The first tooth contact in a tiny servo is made by this pinion, on a 0.8 mm motor shaft with a flat 0.1 mm deep over its last 1.1 mm. Measured from the flat's shoulder, it drives a 53-tooth wheel of module 0.15, 20° pressure angle and profile shift −0.918, which lies between 0.5 and 1.05 mm on an axis 4.65 mm away, at a ratio of 5.3:1; the room round it is 2.4 mm across and 1.25 mm high. It passes 6 mN·m at stall and turns at up to 30,000 rpm in a dry indoor unit, no axial force may go into the motor when it is fitted, our hobbing machine stops at module 0.3, and 10,000 are wanted each year.

A ratio of 5.3:1 against 53 teeth gives 10 teeth. Uncorrected they would be undercut, so the profile is shifted by 0.45 module, and the tips are topped to keep a land. The outside comes to 1.89 mm, inside the 2.4 mm room.

The root circle is 1.26 mm and the bore 0.82 mm, which leaves 0.22 mm of metal. That is too thin for a press fit, and pressing would load the motor. Instead the bore has a flat that drives, and the pinion slides on and is held by retaining compound. It uses the whole 1.1 mm of the shaft's flat, which covers the wheel's face.

Module 0.15 is beyond our hobbing machine, so the teeth are moulded in steel powder. The bore is broached while the 42CrMo4 is soft, then the pinion is hardened against wear.

CAD program (CadQuery, mm):

```python
"""Motor pinion."""

import math
import cadquery as cq

PRESSURE_ANGLE = 20
THINNING = 0.1  # of the module, off each tooth, for backlash
MODULE = 0.15
PINION_TEETH = 10
PINION_SHIFT = 0.45
PINION_ADDENDUM = 0.85  # topped to keep a land
PINION_FILLET = 0.38
PILOT_PLAY = 0.02
MOTOR_SHAFT_D = 0.8
SHAFT_FLAT = 0.1
PINION_H = 1.1
PINION_BORE = MOTOR_SHAFT_D + PILOT_PLAY


def polar(radius, angle):
    return radius * math.cos(angle), radius * math.sin(angle)


def tip_radius(module, teeth, shift, addendum):
    return module * (teeth / 2 + addendum + shift)


def gear_outline(module, teeth, shift, addendum, root_fillet, thinning):
    """Involute spur teeth with filleted roots and a gap toward +X."""
    alpha, step = math.radians(PRESSURE_ANGLE), 2 * math.pi / teeth
    base, root = module * teeth / 2 * math.cos(alpha), module * (teeth / 2 - 1.25 + shift)
    tip, radius = tip_radius(module, teeth, shift, addendum), root_fillet * module
    involute = lambda angle: math.tan(angle) - angle
    half = lambda r: (math.pi / 2 + 2 * shift * math.tan(alpha) - thinning) / teeth + involute(alpha) - involute(math.acos(min(base / r, 1)))
    # The fillet leaves the root circle at the heel and meets the flank at the waist; below the base circle the flank is radial
    centre = root + radius
    waist, heel = math.sqrt(centre**2 - radius**2), half(base) + math.asin(radius / centre)
    flank = [base + (tip - base) * share for share in (0, 0.15, 0.5, 1)]

    outline = cq.Workplane("XY").moveTo(*polar(root, heel - step / 2))
    for k in range(teeth):
        mid = (k + 0.5) * step
        outline = (
            outline
            .threePointArc(polar(root, mid - step / 2), polar(root, mid - heel))
            .tangentArcPoint(polar(waist, mid - half(base)), relative=False)
            .lineTo(*polar(base, mid - half(base)))
            .spline([polar(r, mid - half(r)) for r in flank])
            .threePointArc(polar(tip, mid), polar(tip, mid + half(tip)))
            .spline([polar(r, mid + half(r)) for r in reversed(flank)])
            .lineTo(*polar(waist, mid + half(base)))
            .tangentArcPoint(polar(root, mid + heel), relative=False)
        )
    return outline.close()


def flatted_outline(diameter):
    """The end of the motor's shaft, or the bore that takes it."""
    flat = diameter / 2 - SHAFT_FLAT
    y = math.sqrt((diameter / 2) ** 2 - flat**2)
    return cq.Workplane("XY").moveTo(flat, y).threePointArc((-diameter / 2, 0), (flat, -y)).close()


gear = gear_outline(MODULE, PINION_TEETH, PINION_SHIFT, PINION_ADDENDUM, PINION_FILLET, THINNING).extrude(PINION_H)

result = gear.cut(flatted_outline(PINION_BORE).extrude(PINION_H))
```
